On a gearmotor's output shaft, a chain sprocket has to stand at a fixed distance from the gearhead so that the chain runs straight. A screw in the shaft's end clamps the sprocket back against this spacer. Datum: the gearhead's mounting face, measured outward.

- Shaft: 18 mm diameter.
- A 24 mm collar on the shaft, with a 0.5 mm chamfer, turns with it and ends 6 mm from the datum. Round it is a fixed boss that ends at 5 mm.
- Sprocket: rear face at 18.35 mm, hub much larger than the shaft.
- Clamping force: 8 kN.
- The key begins 20 mm from the datum.
- 800 a year.

Length is what matters here: 18.35 - 6 = 12.35 mm from collar to sprocket. The spacer is turned from S235 tube and faced to that length, so one cut sets the chain line. It is then tumbled and blackened.

The 18.1 mm bore slides over the shaft by hand. The outside is 26 mm, a little more than the 24 mm collar, so the collar bears over its full width. Nothing rubs, because the collar stands 1 mm out of the fixed boss.

With 0.5 mm chamfers in the bore, the contact ring runs from 19.1 to 23 mm, about 129 mm². The screw's 8 kN presses it with 62 MPa, which mild steel takes without hardening. The key starts beyond the spacer, so no keyway is needed.

The model, in CadQuery:

```python
"""Sprocket spacer. z = 0 is its end on the collar, 6 mm out from the gearhead's mounting face; z points outward."""

import cadquery as cq

EDGE = 0.5                                  # lead-in on shaft ends and bores
COLLAR_D = 26
CHAIN_Y = 79
TOOTH_W = 5.3
SPROCKET_Y = CHAIN_Y - TOOTH_W / 2
HOUSING_W = 122
SHEET = 3
WALL_Y = HOUSING_W / 2 - SHEET
OUTPUT_D = 18
BOSS_L = 5
SEAL_LAND = (24, 1)                         # of the output; it stands so far out of the boss and backs the sprocket's spacer
SPROCKET_SPACER_L = SPROCKET_Y - WALL_Y - BOSS_L - SEAL_LAND[1]

# sets the chain line
spacer = (
    cq.Workplane("XY")
    .circle(COLLAR_D / 2)
    .circle((OUTPUT_D + 0.1) / 2)
    .extrude(SPROCKET_SPACER_L)
    .edges("%CIRCLE")
    .chamfer(EDGE)
)

result = spacer
```
